A fixed stub axle carries one hub-motor wheel of a floor scrubber; 600 are needed a year. Measured outward from the wheel bracket's face, it takes a 30 mm shaft seal at 38.5 to 45.5 mm, a 25 mm bearing at 47 to 59, a keyed 25 mm stator hub at 59 to 93 and a 20 mm bearing at 97 to 109. The bracket is 8 mm thick, with a 25.2 mm centre hole and four M8 screws on a 44 mm circle; a brake round the axle leaves a 64 mm bore. A 7 mm motor cable enters from the bracket side through an M16 gland and must reach a notch under the stator hub at 76 to 93 mm. The tyre's middle, at 76 mm, carries 1,400 N, doubled by bumps, and the motor peaks at 45 N m, in alkaline wash water.

The axle has to carry a cantilevered wheel and let a cable through its core. I turn it from C45 and nickel plate it against the wash water.

A 60 mm flange fits inside the brake, and its 14 mm thickness gives the M8 screws their thread. A 24.8 mm spigot centres it in the bracket. From there the diameters only step down, 30, 25 and 20 mm, so seal, bearings and stator all slide on from the outboard end. A circlip groove behind the stator holds the stack.

At the root, bending gives 2,800 N × 62 mm / 2,611 mm³ = 66 MPa, well within C45.

The cable runs in a 10.5 mm bore, 85 mm deep, and leaves by a 22 × 9 mm slot on the underside. The 8 mm keyseat, 4 mm deep, lies opposite, so the two cuts don't meet.

The part in CadQuery (millimetres):

```python
"""Axle. The origin is on its axis at the tyre's middle, 76 mm out from the bracket's face; z points outward and y up."""

import cadquery as cq

UP = (0, 0, 1)
AHEAD = (0, 1, 0)
ASTERN = (0, -1, 0)

CHEEK_T = 8
RAIL_X = 165
RAIL_W = 40
WHEEL_X = 269
SEAT = RAIL_X + RAIL_W / 2 + CHEEK_T - WHEEL_X  # the bracket's outer face
AXLE_LINE = [(0, SEAT - 5), (23.8, SEAT - 5), (24.8, SEAT - 4.5), (24.8, SEAT), (59, SEAT), (60, SEAT + 0.5), (60, -62.5), (59, -62), (30, -62), (30, -30.5), (29, -29), (24.98, -29), (24.98, 20), (24, 20.5), (19.98, 20.5), (19.98, 32.5), (19, 33), (0, 33)]
AXLE_GROOVE = (23.9, 17, 18.3)  # DIN 471, 25 mm
AXLE_FLANGE, AXLE_END, AXLE_BORE, GLAND_TAP = 14, SEAT - 5, (10.5, 85), (16, 12)
AXLE_LEAD = cq.Plane(origin=(0, -1, 2), xDir=UP, normal=ASTERN)
AXLE_LEAD_SIZE = (22, 9)
AXLE_KEY, AXLE_KEY_SIZE = cq.Plane(origin=(0, 8.5, 4), xDir=UP, normal=AHEAD), (20, 8)  # DIN 6885, 8 x 7 x 20


def turned(profile):
    """A revolve about z of corners (diameter, z)."""
    return (
        cq.Workplane("XZ")
        .polyline([(d / 2, z) for d, z in profile])
        .close()
        .revolve(360, (0, 0, 0), (0, 1, 0))
    )


def groove(size, open_radius):
    diameter, z0, z1 = size
    return (
        cq.Workplane("XY", origin=(0, 0, z0))
        .circle(open_radius)
        .circle(diameter / 2)
        .extrude(z1 - z0)
    )


def drill_point(z, diameter, depth):
    """A blind hole that ends in the drill's point."""
    return turned([(0, z), (diameter, z), (diameter, z + depth), (0, z + depth + 0.3 * diameter)])


gland_tap = cq.Workplane("XY", origin=(0, 0, AXLE_END)).circle(GLAND_TAP[0] / 2).extrude(GLAND_TAP[1])
lead = cq.Workplane(AXLE_LEAD).slot2D(*AXLE_LEAD_SIZE).extrude(14)
key = cq.Workplane(AXLE_KEY).slot2D(*AXLE_KEY_SIZE).extrude(8)
axle_taps = (
    cq.Workplane("XY", origin=(0, 0, SEAT))
    .polarArray(44 / 2, 45, 360, 4)
    .circle(8 / 2)
    .extrude(AXLE_FLANGE)
)

result = (
    turned(AXLE_LINE)
    .cut(groove(AXLE_GROOVE, 20))
    .cut(drill_point(AXLE_END, *AXLE_BORE))
    .cut(gland_tap)
    .cut(lead)
    .cut(key)
    .cut(axle_taps)
)
```
